The turning core of a two-line vacuum joint. It is screwed to the end of a shaft and turns at 1.3 rpm inside a still housing. Datum: the shaft's end face.

- The shaft has two 8 mm air holes, 23 mm apart, one for each line; two 4 mm dowels, 26 mm apart on the line square to them, standing 5 mm proud; and an M6 thread in the middle.
- The housing's bore is 44.1 mm, from 3.2 to 69.8 mm. Its outlets are at 24 and 48 mm, each in a relief 13.4 mm long.
- The housing must float endways, held by this part at the shaft end and by a cap at the other.
- The lines may not leak into each other or to the outside, at -80 kPa.
- Seals must be standard and replaceable.
- 60 a year.

Two lines in one bore need three seals, one between and one at each end. I put O-rings of 3 mm cord at 12, 36 and 60 mm, on the plain bore clear of the outlets' reliefs. Their grooves are 39.2 mm in diameter, which squeezes the cord by 18%.

Between them, channels 6 mm wide at 24 and 48 mm face the outlets all the way round, so air flows at every angle. From the shaft's end a 6 mm hole runs to each channel, one short and one long, and a 5 mm cross hole joins them. A recess of 12 x 1.15 mm round each hole takes a small O-ring against the shaft.

The core is 44 mm in diameter, with 0.05 a side to the bore. A flange of 50 x 3 mm holds the housing, and at 70 mm long it leaves the housing 0.2 of float at each end. Two dowel holes take the turning drag, so the M6 screw only clamps. Free-cutting brass turns cleanly and runs well in a steel bore.

The model, in CadQuery:

```python
"""Union rotor."""

import math
import cadquery as cq

CLEAR = {4: 4.5, 5: 5.5, 6: 6.6, 8: 9, 10: 11}  # clearance holes, ISO 273
PASSAGE_R = 11.5
DOWEL, DOWEL_L, DOWEL_R = 4, 12, 13
ROTOR_D, ROTOR_L, ROTOR_FLANGE_D, ROTOR_FLANGE = 44, 70, 50, 3
ORING_AT, ORING_GROOVE_D, ORING_GROOVE_W = (12, 36, 60), 39.2, 4
CHANNEL_AT, CHANNEL_D, CHANNEL_W, ROTOR_HOLE = (24, 48), 38, 6, 6
FACE_RING_D, FACE_RING_DEPTH = 12, 1.15


def turned(points):
    """A round piece from half its section, as (radius, height)."""
    return cq.Workplane("XZ").polyline(points).close().revolve(360, (0, 0), (0, 1))


def drilled(d, depth):
    """The room of a drilled hole that starts at z = 0, runs along +z and ends in a 140 degree point."""
    return turned([(0, 0), (d / 2, 0), (d / 2, depth), (0, depth + d / 2 * math.tan(math.radians(20)))])


def relief(d, z, width):
    """The room of a groove down to diameter d, from z upward."""
    return cq.Workplane("XY", origin=(0, 0, z)).circle(d / 2 + 20).circle(d / 2).extrude(width)


ROTOR_OUTSIDE = [(ROTOR_FLANGE_D / 2, 0), (ROTOR_FLANGE_D / 2, ROTOR_FLANGE), (ROTOR_D / 2, ROTOR_FLANGE), (ROTOR_D / 2, ROTOR_L - 2), (ROTOR_D / 2 - 1, ROTOR_L)]
ROTOR_GROOVES = [(ORING_GROOVE_D, z - ORING_GROOVE_W / 2, ORING_GROOVE_W) for z in ORING_AT] + [(CHANNEL_D, z - CHANNEL_W / 2, CHANNEL_W) for z in CHANNEL_AT]

rotor = turned([(CLEAR[6] / 2, 0), *ROTOR_OUTSIDE, (CLEAR[6] / 2, ROTOR_L)])
for groove in ROTOR_GROOVES:
    rotor = rotor.cut(relief(*groove))
for side, z in zip((-1, 1), CHANNEL_AT):
    passage = drilled(ROTOR_HOLE, z + 3).translate((0, side * PASSAGE_R, 0))
    face_ring = cq.Workplane("XY").center(0, side * PASSAGE_R).circle(FACE_RING_D / 2).extrude(FACE_RING_DEPTH)
    port = (
        cq.Workplane("XZ", origin=(0, side * PASSAGE_R, z))
        .circle(ROTOR_HOLE / 2 - 0.5)
        .extrude(-side * (ROTOR_D / 2 - PASSAGE_R))
    )
    rotor = rotor.cut(passage).cut(face_ring).cut(port)
for x in (-DOWEL_R, DOWEL_R):
    rotor = rotor.cut(drilled(DOWEL + 0.1, DOWEL_L / 2 + 2).translate((x, 0, 0)))

result = rotor
```
